Design the bracket that holds a leg's swing servo to the body of a walking robot. Six a year.

Datum: the vertical swing axis and the servo's back, at height 0.
- Body: a flat upright face 48 mm from the axis, with two M3 screws on the centreline at heights -0.5 and 35 mm.
- Servo output, above: the spline's top is at 43 mm. A stock horn lies with its arm's underside at 43 mm, pointing to the body. Its hub is 8.9 mm across and reaches down to 39.5 mm. The arm is 22 mm long, with 2.5 mm holes at 9.5, 14 and 18.5 mm.
- Pivot, below: a button on the servo's back, 17 mm across, reaches down to -5 mm. A screw goes into it from below once the servo is in place: a 4.4 mm shoulder from -5 to -9 mm, then a 6.5 mm head.
- The servo is slid in sideways, complete with its spline.
- The next servo's case turns round the axis, 12 mm from it.
- Loads: 0.54 N m about the axis; 27 N in opposite directions at top and bottom, along the leg; 17 N vertically.

The servo must be held above and below, and the body's face is flat, so a strip folded to a U does the job: laser-cut 1.5 mm aluminium 5052-H32, 18 mm wide. The 27 N couple then runs along the cheeks as plain push and pull.

If one cheek took all 17 N, its bend would see 17 x 45 / 6.75 = 113 MPa, against a yield of 193. Sheet of 1 mm would reach about 255.

The cheeks stand 48.5 mm apart. The upper one's inner face is at 41.5 mm, so the horn lies on its outside. The lower one's is at -7 mm, which leaves 2 mm to drop the spline under the upper cheek.

The upper cheek has a 9.2 mm hole for the hub, a 4.2 mm one for a self-clinching M2 nut and a 2.5 mm one, 18.5 mm out, for a drive pin. The pivot hole is reamed to 4.5 mm after folding. Ends rounded to 9 mm radius clear the next servo by 3 mm.

CAD program (CadQuery, mm):

```python
"""Hip fork. The web's back lies on z = 0 and x points up: the swing axis is at z = 48, the servo's back at x = -17.25."""

import cadquery as cq

HIP_RADIUS = 108  # body centre to swing axis
SPLINE_TOP = 43
SHEET = 1.5
BEND_R = 1.5
STRIP_W = 18
M3_CLEAR = 3.4
BUTTON_H = 5
PIVOT_HOLE = 4.5
LEAD_IN = 0.3
WAY_IN = 2  # button to cheek: room to slide the spline in under the other cheek; the horn then sets the servo's place
HORN_SEAT = SPLINE_TOP  # the underside of a stock horn's arm is level with the spline's top
HORN_CHEEK = HORN_SEAT - SHEET
PIVOT_CHEEK = -BUTTON_H - WAY_IN
SPAN = HORN_CHEEK - PIVOT_CHEEK  # between the cheeks
HUB_HOLE = 9.2
HORN_SCREW_X = 9.5
HORN_HOLES = 3
HORN_PITCH = 4.5
DRIVE_PIN_D = 2.5
DRIVE_PIN_X = HORN_SCREW_X + (HORN_HOLES - 1) * HORN_PITCH
CLINCH_HOLE = 4.2
BODY_RADIUS = 60  # centre to the faces that carry the hip forks
HIP_REACH = HIP_RADIUS - BODY_RADIUS
TAB_HOLE_Z = 8
HIP_BOLTS = SPAN + 2 * SHEET - 2 * TAB_HOLE_Z
reach = HIP_REACH
bolts = HIP_BOLTS

outer = SPAN / 2 + SHEET

inside = (
    cq.Workplane("XY", origin=(0, 0, SHEET))
    .box(SPAN, 2 * STRIP_W, reach + STRIP_W, centered=(True, True, False))
    .edges("|Y and <Z")
    .fillet(BEND_R)
)
outline = (
    cq.Workplane("YZ")
    .moveTo(-STRIP_W / 2, 0)
    .lineTo(STRIP_W / 2, 0)
    .lineTo(STRIP_W / 2, reach)
    .threePointArc((0, reach + STRIP_W / 2), (-STRIP_W / 2, reach))
    .close()
    .extrude(outer, both=True)
)
horn_holes = (
    cq.Workplane("YZ", origin=(outer, 0, reach))
    .circle(HUB_HOLE / 2)
    .moveTo(0, -HORN_SCREW_X)
    .circle(CLINCH_HOLE / 2)
    .moveTo(0, -DRIVE_PIN_X)
    .circle(DRIVE_PIN_D / 2)
    .extrude(-SHEET)
)

part = (
    cq.Workplane("XY")
    .box(2 * outer, STRIP_W, reach + STRIP_W, centered=(True, True, False))
    .edges("|Y and <Z")
    .fillet(BEND_R + SHEET)
    .cut(inside)
    .intersect(outline)
    .cut(horn_holes)
)
part = (
    part.copyWorkplane(cq.Workplane("ZY", origin=(-outer, 0, reach)))
    .pushPoints([(0, 0)])
    .cskHole(PIVOT_HOLE, PIVOT_HOLE + 2 * LEAD_IN, 90, depth=SHEET)
)
part = (
    part.copyWorkplane(cq.Workplane("XY", origin=(0, 0, SHEET)))
    .rarray(bolts, 1, 2, 1)
    .hole(M3_CLEAR)
)

result = part
```
